The right-hand upright of a 2,030 mm high window frame ties glass, panel and an opening vent to the wall. Sizes in mm: up from the foot, out from the room face, in from the wall face.
- Sill and head: two 15.8 thick fingers each, from 12.1 and 83.1 out. Inner ones 45 long; outer 27 (sill) and 22 (head).
- Transom tenons 36 x 17.8 x 27, centred 21 out, 698 and 1,630 up; shoulders 45 in, but 27 in from 75 out.
- Glass and panel 78 to 102 out, edge 33 in; 3 of tape behind, 6 of block beside.
- Hinge: back 23 in, on a 1 thick packer (picked from 0.5 to 2 to suit the sash), 62 out; 4.2 screws 1,696, 1,863 and 1,972 up; rivet tail 5.2 across, 1 proud of the back, 1,719 up.
- Vent seal: on a face 40 out; foot for a 3 kerf, 38.5 in.
- Vent ledge: 1,642 up at that face, falling 7 degrees outward.
- Gutter upstand below: 8.5 high, from 104.2 out.
- Cladding clips on the outer edge: 3 x 25 screws 15 in; 106.5, 356.5, 606.5, 789, 1,039, 1,289, 1,539, 1,692.5 and 1,952.5 up.
- Glazing clips on the outer edge: 4 x 35 screws 15 in; 231.5, 481.5, 914, 1,164 and 1,414 up.
- Dowels through the fingers: 8 x 40, 12 in and 12 from each end; outer ends 104 out at the foot, 108 at the top.
- Wind 0.7 N/mm; wall fixings up to 700 apart. 5,000 yearly.

Nearly every face of this piece meets something, so it starts as a plain planed pine section, 108 x 45 mm, and a CNC router cuts the rest in two set-ups before painting. Strength is easy: 0.7 N/mm over 700 mm is 43 Nm, or 1 MPa even on the 22 mm left behind the vent rebate.

The glass rebate starts 75 mm out and is 18 mm deep, for 12 mm of glass edge and 6 mm of block. The vent rebate goes 23 mm deep, to the back of the hinge's packer. Its lower end slopes 7 degrees with the ledge, so no step holds water there.

Comb slots 16 mm wide leave 0.1 mm for glue on each side of the fingers. The mortises are 28 mm deep, 1 mm more than the tenons, and have relieved corners because a round cutter can't make room for a square tenon. A 4 x 9 mm rebate across the foot clears the gutter's upstand. The room-side edge is rounded to 2 mm for the paint.

The model, in CadQuery:

```python
"""Right jamb, lying on its wall face: X runs up from the foot, Y out from the room face, Z in from the wall face."""

from math import cos, radians, sin, sqrt, tan
import cadquery as cq

HEIGHT = 2030
DEPTH = 130
TIMBER = 108
FACE = 45
TRANSOM = 60
ARRIS = 2
LOWER_Z, UPPER_Z = 668, 1600  # undersides of the transoms
VENT_STOP = 40
GLASS_STOP = 75
VENT_REBATE, GLASS_REBATE, REBATE_R, SASH_GAP = 23, 18, 11, 15
FALL = 7
LEDGE = 42
SLOPE = tan(radians(FALL))
LAP = VENT_REBATE - SASH_GAP
PANEL_H, PANE_H, VENT_H = LOWER_Z - FACE, UPPER_Z - LOWER_Z - TRANSOM, HEIGHT - FACE - UPPER_Z - TRANSOM
PANEL_Z, PANE_Z, VENT_Z = LOWER_Z - PANEL_H / 2, UPPER_Z - PANE_H / 2, HEIGHT - FACE - VENT_H / 2
SASH_H = VENT_H + 2 * LAP
FINGER = 16
FRAME_FINGERS = (12, 83)
GLUE = 0.1
TENON_Y, SHOULDER, MORTISE_L, RELIEF_D = (12, 30), 12, 28, 6
DOWEL_D, DOWEL_L, DOWEL_IN = 8, 40, 12
KERF_W, KERF_DEEP, KERF_LIP, KERF_D = 3, 6, 5, 20
DRIP_W, DRIP_H = 4, 9  # the foot is rebated over the gutter's upstand
CLIP_PILOT = 2
CLIP_PILOT_DEEP = 24
LARGE_PILOT, GLAZING_PILOT_DEEP, TRACK_PILOT_DEEP = 2.8, 32, 18
RECESS_D, RECESS_DEEP = 6, 2  # room for the hinges' rivet tails
GLAZING = (30, 39)
CLIP_IN = 15


def spaced(count, pitch, middle=0):
    return [middle + pitch * (k - (count - 1) / 2) for k in range(count)]


def ledge(y):
    """The height of the vent's ledge above the underside of its transom."""
    return LEDGE - (y - VENT_STOP) * SLOPE


PANEL_CLIPS, PANE_CLIPS, VENT_CLIPS = spaced(3, 250, PANEL_Z), spaced(4, 250, PANE_Z), spaced(2, 260, VENT_Z)
PANEL_GLAZING = spaced(2, 250)
PANE_GLAZING = spaced(3, 250)
PIVOT_Y = 62
PIVOT_IN = 5
PIVOT_Z = VENT_Z + SASH_H / 2 - PIVOT_IN
KNEE = (105, 16)
ARM_L = 165
TRACK_SCREWS = (16, 125, 292)


def hinge_span(angle):
    """From the shoe's pivot to the support arm's fixed pivot, with the vent open by this angle."""
    down = KNEE[0] * cos(radians(angle)) - KNEE[1] * sin(radians(angle))
    out = KNEE[0] * sin(radians(angle)) + KNEE[1] * cos(radians(angle))
    return down + sqrt(ARM_L**2 - out**2)


FOOT_X = hinge_span(0)


def block(x, y, z):
    """What lies between these limits."""
    return cq.Workplane(origin=(min(x), min(y), min(z))).box(
        *(abs(b - a) for a, b in (x, y, z)), centered=False
    )


def edge_holes(points, d, deep):
    """Holes at these (x, z), drilled inwards from the outer edge."""
    return cq.Workplane("XZ", origin=(0, TIMBER, 0)).pushPoints(points).circle(d / 2).extrude(deep)


def comb_slots(fingers, face, rebate):
    """The slots of a comb joint: from y, to y, depth from the end."""
    return [(y, y + FINGER, deep) for y, deep in zip(fingers, (face, face - rebate))]


JAMB_FOOT, JAMB_TOP = (comb_slots(FRAME_FINGERS, FACE, rebate) for rebate in (GLASS_REBATE, VENT_REBATE))
MORTISES = [(z + SHOULDER - GLUE, z + TRANSOM - SHOULDER + GLUE) for z in (LOWER_Z, UPPER_Z)]
KERF_CORNERS = (UPPER_Z + TRANSOM - KERF_LIP - KERF_W / 2, HEIGHT - FACE + KERF_LIP + KERF_W / 2)
JAMB_CLIPS = PANEL_CLIPS + PANE_CLIPS + VENT_CLIPS
JAMB_GLAZING = [(middle + x, FACE - GLAZING[0]) for middle, row in ((PANEL_Z, PANEL_GLAZING), (PANE_Z, PANE_GLAZING)) for x in row]

floor = FACE - VENT_REBATE

# A rebated length with its end joints and the pilots of its cladding and glazing clips
jamb = (
    cq.Workplane()
    .box(HEIGHT, TIMBER, FACE, centered=False)
    .edges("|X and <Y and >Z")
    .fillet(ARRIS)
    .cut(block((0, HEIGHT), (GLASS_STOP, TIMBER), (FACE - GLASS_REBATE, FACE)))
)
for end, way, joint in ((0, 1, JAMB_FOOT), (HEIGHT, -1, JAMB_TOP)):
    for y0, y1, deep in joint:
        jamb = jamb.cut(block((end, end + way * deep), (y0, y1), (0, FACE)))
jamb = (
    jamb.cut(block((0, DRIP_H), (TIMBER - DRIP_W, TIMBER), (0, FACE)))
    .cut(edge_holes([(HEIGHT - DOWEL_IN, DOWEL_IN)], DOWEL_D, DOWEL_L))
    .cut(edge_holes([(DOWEL_IN, DOWEL_IN)], DOWEL_D, DOWEL_L + DRIP_W))  # the foot's dowel is sunk clear of that rebate
    .cut(edge_holes([(x, CLIP_IN) for x in JAMB_CLIPS], CLIP_PILOT, CLIP_PILOT_DEEP))
    .cut(edge_holes(JAMB_GLAZING, LARGE_PILOT, GLAZING_PILOT_DEEP))
)

# The vent's rebate: its lower end falls with the vent's ledge
rebate = (
    cq.Workplane(origin=(0, 0, floor))
    .polyline([(UPPER_Z + LEDGE, VENT_STOP), (HEIGHT, VENT_STOP), (HEIGHT, DEPTH), (UPPER_Z + ledge(DEPTH), DEPTH)])
    .close()
    .extrude(VENT_REBATE)
    .edges("|Z")
    .edges("<Y")
    .edges("<X")
    .fillet(REBATE_R)
)
jamb = jamb.cut(rebate)

# Mortises
y0, y1 = TENON_Y
r = RELIEF_D / 2
for x0, x1 in MORTISES:
    mortise = (
        cq.Workplane(origin=(0, 0, FACE))
        .moveTo(x0, y0)
        .lineTo(x1, y0)
        .threePointArc((x1 + r, y0 + r), (x1, y0 + RELIEF_D))  # relieved corners take the square tenon
        .lineTo(x1, y1 - RELIEF_D)
        .threePointArc((x1 + r, y1 - r), (x1, y1))
        .lineTo(x0, y1)
        .threePointArc((x0 - r, y1 - r), (x0, y1 - RELIEF_D))
        .lineTo(x0, y0 + RELIEF_D)
        .threePointArc((x0 - r, y0 + r), (x0, y0))
        .close()
        .extrude(-MORTISE_L)
    )
    jamb = jamb.cut(mortise)

# The kerf and its corners
kerf = (
    cq.Workplane(origin=(0, 0, FACE - KERF_LIP))
    .center(KERF_CORNERS[0] - KERF_W / 2 - KERF_D / 2 + HEIGHT / 2, VENT_STOP - KERF_DEEP + KERF_D / 2)
    .slot2D(HEIGHT, KERF_D)
    .extrude(-KERF_W)
)
corners = (
    cq.Workplane(origin=(0, 0, FACE - KERF_LIP - KERF_W))
    .pushPoints([(x, VENT_STOP) for x in KERF_CORNERS])
    .slot2D(2 * KERF_DEEP + KERF_W, KERF_W, 90)
    .extrude(KERF_LIP + KERF_W)
)
jamb = jamb.cut(kerf).cut(corners)

# The hinge's screws and recess
screws = (
    cq.Workplane(origin=(0, 0, floor))
    .pushPoints([(PIVOT_Z - x, PIVOT_Y) for x in TRACK_SCREWS])
    .circle(LARGE_PILOT / 2)
    .extrude(-TRACK_PILOT_DEEP)
)
recess = (  # the long rivet's tail slides in here as the sash is hung
    cq.Workplane(origin=(PIVOT_Z - FOOT_X, PIVOT_Y + TIMBER / 2, floor - RECESS_DEEP))
    .slot2D(TIMBER + RECESS_D, RECESS_D, 90)
    .extrude(RECESS_DEEP)
)
jamb = jamb.cut(screws).cut(recess)

result = jamb
```
